- Datum: the fixture face, z = 0.
- The part carries the fixture on a rotary platform, and is one half of the outer ring of its roller bearing.
- Fixture: 92 spigot up to 3 long; six M5 screws and two 5 mm pins on a 104 circle.
- Rollers: 5 mm diameter, crossed at 45°, on a 79 circle at z 13.5.
- Closure ring, the bearing's other half: seats at z 13.5 with a 107.98 spigot 2.2 long. Eight M4 screws on a 100 circle reach 5.5 in, beside two 4 mm pins.
- Fixed ring inside: 70 outside up to z 9.5, then 78. It must be able to rest on this part before the rollers go in.
- Seal pressed in: 70 x 78 x 5.
- Home flag: two M2.5 screws, 14 apart at z 8.5, on a flat 56 from the axis.
- A 114 seal must pass over the outside.
- Loads: 2,450 N thrust, 60 N m peak. Yearly need 400.

One piece has to be raceway, fixture plate and seal housing, so it is bearing steel 100Cr6, turned from tube. The holes are drilled and tapped soft; then only the raceway is induction hardened, and the seats are ground with it.

The split face lies exactly at the rollers' mid-height. The raceway therefore opens upward at 45°, from 80 to 86.1 mm, and can be ground from one side. The rim rises 2 mm past that face to centre the closure ring.

The M5 tap drills go 10.4 deep, which leaves 3.1 mm to the split face. A ledge 1.2 thick with a 75 bore stops the pressed-in seal on one side, and on the other carries the fixed ring during assembly.

The flag's flat takes 1 mm off the 114 rim. It runs the full 15.5 height, so there is no step for a seal's lip to climb.

The part in CadQuery (millimetres):

```python
"""Table."""

from math import cos, radians, sin, sqrt, tan
import cadquery as cq

BREAK = 0.3  # broken edge
LEAD = 0.5  # lead-in chamfer
TIGHT = 0.01  # interference of a pressed-in dowel, on the radius
SEAL_LEAD_L, SEAL_LEAD_ANGLE = 1.8, 25  # cone that opens a seal's lip
SEAL_LEAD = 2 * SEAL_LEAD_L * tan(radians(SEAL_LEAD_ANGLE))  # on the diameter
REAM_STOCK, DOWEL_RUN_OUT = 0.2, 1  # a dowel hole is drilled this much smaller and deeper
PITCH = {2.5: 0.45, 3: 0.5, 4: 0.7, 5: 0.8}  # ISO metric coarse
TABLE_D = 114
TABLE_H = 15.5  # its rim ends under the output seal
RECESS_D, RECESS_H = 92, 3  # H7 pilot for the fixture
FIXTURE_PCD, FIXTURE_SCREW, FIXTURE_SCREWS, FIXTURE_TAP = 104, 5, 6, 8
FIXTURE_DOWEL, FIXTURE_DOWEL_DEPTH = 5, 6
THIN_SEAL_D = 78
THIN_SEAL_W = 5
LEDGE_BORE = 75
LEDGE_T = 1.2
FLAT_X = -56  # seat of the home flag
RACE_D, RACE_Z = 79, 13.5  # pitch circle, and its height over the table face
ROLLER_D = 5
VEE = ROLLER_D / sqrt(2)  # pitch circle to the root of a 90 degree raceway
OUTER_BORE = 80
CLOSURE_SPIGOT_D = 108
GEAR_PCD = 100
GEAR_SCREW = 4
GEAR_SCREWS = 8
GEAR_TAP = 7
GEAR_DOWEL = 4
GEAR_DOWEL_DEPTH = 6
GEAR_DOWEL_ANGLE = 100
FLAG_SCREW = 2.5
FLAG_SCREW_Z = 8.5
FLAG_SPAN = 14
FLAG_TAP = 5


def polar(radius, angle):
    return radius * cos(radians(angle)), radius * sin(radians(angle))


def circle_of(pcd, count, start=0):
    return [polar(pcd / 2, start + 360 * k / count) for k in range(count)]


def chamfered(corners):
    """(diameter, z) points of a half section; a third number breaks that corner."""
    points = []
    for k, (d, z, *size) in enumerate(corners):
        here = cq.Vector(d / 2, z)
        ends = [cq.Vector(c[0] / 2, c[1]) for c in (corners[k - 1], corners[(k + 1) % len(corners)])]
        points += [here + (end - here).normalized() * size[0] for end in ends] if size else [here]
    return [(2 * p.x, p.y) for p in points]


def turned(*corners):
    """The half section, revolved about Z."""
    points = [(d / 2, z) for d, z in chamfered(corners)]
    return cq.Workplane("XZ").polyline(points).close().revolve(360, (0, 0, 0), (0, 1, 0))


def tap_drill_depth(size, depth):
    return depth + 3 * PITCH[size]


def stepped_hole(d, depth, drill_d, drilled):
    return turned(
        (0, 0), (d + 2 * BREAK, 0), (d, -BREAK), (d, -depth),
        (drill_d, -depth), (drill_d, -drilled), (0, -drilled))


def tapped_hole(size, depth):
    """A blind thread with its tap drill and a chamfered mouth, entering at z = 0."""
    return stepped_hole(size, depth, size - PITCH[size], tap_drill_depth(size, depth))


def dowel_hole(d, depth):
    """A blind reamed hole with the drill's run-out under it, entering at z = 0."""
    return stepped_hole(d, depth, round(d - REAM_STOCK, 1), depth + DOWEL_RUN_OUT)


def upward(hole):
    return hole.rotate((0, 0, 0), (1, 0, 0), 180)


FIXTURE_HOLES = circle_of(FIXTURE_PCD, FIXTURE_SCREWS, 180 / FIXTURE_SCREWS)
FIXTURE_DOWELS = circle_of(FIXTURE_PCD, 2)
GEAR_HOLES = circle_of(GEAR_PCD, GEAR_SCREWS, 180 / GEAR_SCREWS)
GEAR_DOWELS = circle_of(GEAR_PCD, 2, GEAR_DOWEL_ANGLE)
FLAG_HOLES = [(FLAG_SCREW_Z, side * FLAG_SPAN / 2) for side in (1, -1)]  # (z, y) on the flat
RACE_ROOT_D = RACE_D + 2 * VEE
RACE_RISE = (RACE_ROOT_D - OUTER_BORE) / 2  # height of each outer raceway

seal_floor = RECESS_H + THIN_SEAL_W
ledge = seal_floor + LEDGE_T
table = turned(
    (RECESS_D, 0, LEAD), (TABLE_D - SEAL_LEAD, 0), (TABLE_D, SEAL_LEAD_L), (TABLE_D, TABLE_H, BREAK), (CLOSURE_SPIGOT_D, TABLE_H, BREAK),
    (CLOSURE_SPIGOT_D, RACE_Z, BREAK), (RACE_ROOT_D, RACE_Z), (OUTER_BORE, RACE_Z - RACE_RISE), (OUTER_BORE, ledge, BREAK), (LEDGE_BORE, ledge),
    (LEDGE_BORE, seal_floor), (THIN_SEAL_D, seal_floor, BREAK), (THIN_SEAL_D, RECESS_H, LEAD), (RECESS_D, RECESS_H, BREAK))

# Fixture holes in the face
face = cq.Workplane("XY")
table = table.cut(
    face.pushPoints(FIXTURE_HOLES).eachpoint(upward(tapped_hole(FIXTURE_SCREW, FIXTURE_TAP)), True))
table = table.cut(
    face.pushPoints(FIXTURE_DOWELS).eachpoint(upward(dowel_hole(FIXTURE_DOWEL, FIXTURE_DOWEL_DEPTH)), True))

# Screws and dowels of closure ring and gear in the split face
split_face = cq.Workplane("XY", origin=(0, 0, RACE_Z))
table = table.cut(
    split_face.pushPoints(GEAR_HOLES).eachpoint(tapped_hole(GEAR_SCREW, GEAR_TAP), True))
table = table.cut(
    split_face.pushPoints(GEAR_DOWELS).eachpoint(dowel_hole(GEAR_DOWEL - 2 * TIGHT, GEAR_DOWEL_DEPTH), True))

# Seat of the home flag: it runs right through, and leaves no step for a seal's lip to climb
table = table.cut(
    cq.Workplane("XY")
    .box(TABLE_D, TABLE_D, TABLE_H, centered=(False, True, False))
    .translate((FLAT_X - TABLE_D, 0, 0)))
flat = cq.Workplane("ZY", origin=(FLAT_X, 0, 0))
table = table.cut(
    flat.pushPoints(FLAG_HOLES).eachpoint(tapped_hole(FLAG_SCREW, FLAG_TAP), True))

result = table
```
